Please design the hand-turned sleeve that locks a drone's folding arm straight. Measure x along the arm's tube from the fold.

The tube is 33 mm across. Round it, when the arm is straight, two shells make up a barrel 40 mm across: one is fixed to the inner arm, the other to the tube. The barrel has a male thread 43 x 6 with 30° flanks from x = 16 to 40, then tapers from 40 mm at x = 42 to 38.6 at x = 58, and ends at 59. Your part must draw both shells tight on the tube. A fork beside the barrel reaches x = 10.5.

To fold, it backs off along the tube, which is free from x = 59 to 270, and stays on it. The joint carries 58 N m at full thrust. Users wear wet gloves; expect grit, sun and pesticide. 6,000 a year.

Two shells have to be squeezed onto a tube, so the thread only pulls; a cone does the clamping. Behind the thread the bore narrows to match the barrel's taper, about 2.5° a side. The cones meet with the mouth at x = 15, clear of the fork, and with 4 mm left before the barrel's end touches the inner lip. Wear is taken up by turning a little further.

PA6-GF30 is stiff, slides on the tube and stands the chemicals. I mould the blank and cut the thread on a lathe, which spares an unscrewing core. A relief behind the thread gives the tool its run-out. The mouth is countersunk by 1.5 mm, just past the thread's root, which takes off the thin edge that would chip. The thread doesn't start blunt: it rises to its full height over a third of a turn. Barrel and tube keep it from crossing, as they let the sleeve tilt by less than 1°, and crossing takes 4°.

The sleeve is 51 mm long and 47.5 across, with 18 shallow flutes for gloves. Its rear lip, bored 33.3 mm, guides it along the tube.

The model, in CadQuery:

```python
"""Lock sleeve."""

import math
import cadquery as cq

OUTER_D = 33
SOCKET_D, CRADLE_END, CRADLE_TIP_D, CONE_START = 40, 59, 38.6, 42
LOCK_PITCH = 6
LOCK_START = 16
LOCK_TURNS = 4
LOCK_FLANK = 30
SLEEVE_BORE, SLEEVE_ROOT, SLEEVE_RELIEF, SLEEVE_THREAD_END, SLEEVE_GROOVE_TIP = 40.3, 43, 43.2, 22.5, 1.8
SLEEVE_D, SLEEVE_LENGTH, SLEEVE_FLUTES, SLEEVE_CONE, SLEEVE_LIP = 47.5, 51, 18, 30.5, 48
SLEEVE_LEAD_IN = 1.5  # a countersink just past the thread's root, which takes the thin edge off its first turn
SLEEVE_LOCKED, SLEEVE_PARKED = 15, 63  # locked, the cones meet with 4 to spare at the sleeve's mouth and lip


def helix_ridge(root, crest, tip, turns):
    """A right-handed trapezoidal ridge about z, from the +x side at z = 0."""
    base = tip / 2 + (crest - root) * math.tan(math.radians(LOCK_FLANK))
    path = cq.Wire.makeHelix(LOCK_PITCH, LOCK_PITCH * turns, root)
    return (
        cq.Workplane("XZ")
        .polyline([(root, -base), (crest, -tip / 2), (crest, tip / 2), (root, base)])
        .close()
        .sweep(path, isFrenet=True)
    )


def cone_radius(x):
    """The barrel's taper, on which the lock sleeve draws both shells onto the tube."""
    return SOCKET_D / 2 - (SOCKET_D - CRADLE_TIP_D) / 2 * (x - CONE_START) / (CRADLE_END - 1 - CONE_START)


SLEEVE_PHASE = (LOCK_START - SLEEVE_PARKED) % LOCK_PITCH  # where the groove passes its +x side


def sleeve_blank():
    """z runs outward along the tube from the sleeve's mouth; the cone behind the thread squeezes the two shells."""
    outer, shoulder = SLEEVE_D / 2, SLEEVE_LENGTH - 10
    cone = [(cone_radius(SLEEVE_LOCKED + z), z) for z in (SLEEVE_LIP, SLEEVE_CONE)]
    blank = (
        cq.Workplane("XZ")
        .polyline([
            (SLEEVE_BORE / 2 + 0.15, SLEEVE_LEAD_IN),
            (SLEEVE_BORE / 2 + 0.15 + SLEEVE_LEAD_IN, 0),
            (outer, 0),
            (outer - 0.4, shoulder),
            (outer - 2, SLEEVE_LENGTH - 1),
            (outer - 3, SLEEVE_LENGTH),
            (OUTER_D / 2 + 0.15, SLEEVE_LENGTH),
            (OUTER_D / 2 + 0.15, SLEEVE_LIP),
            *cone,
            (SOCKET_D / 2 + 0.03, SLEEVE_CONE),
        ])
        .close()
        .revolve(360, (0, 0, 0), (0, 1, 0))
    )
    flute = (
        cq.Workplane("XY")
        .circle(4)
        .extrude(SLEEVE_LENGTH)
        .rotate((0, 0, 0), (0, 1, 0), -1)
        .translate((0, 0, 3))
        .val()
    )
    flutes = (
        cq.Workplane("XY")
        .polarArray(outer + 3.5, 180 / SLEEVE_FLUTES, 360, SLEEVE_FLUTES)
        .eachpoint(lambda loc: flute.moved(loc))
    )
    return blank.cut(flutes)


def make_lock_sleeve():
    # Thread and relief are cut on the lathe instead of moulded on an unscrewing core
    turn = helix_ridge(SLEEVE_BORE / 2 - 0.2, SLEEVE_ROOT / 2, SLEEVE_GROOVE_TIP, 1)
    sleeve = sleeve_blank()
    for k in range(-1, LOCK_TURNS):
        sleeve = sleeve.cut(turn.translate((0, 0, SLEEVE_PHASE + k * LOCK_PITCH)))
    relief = (
        cq.Workplane("XY", origin=(0, 0, SLEEVE_THREAD_END))
        .circle(SLEEVE_RELIEF / 2)
        .extrude(SLEEVE_CONE - SLEEVE_THREAD_END)
    )
    return sleeve.cut(relief)


result = make_lock_sleeve()
```
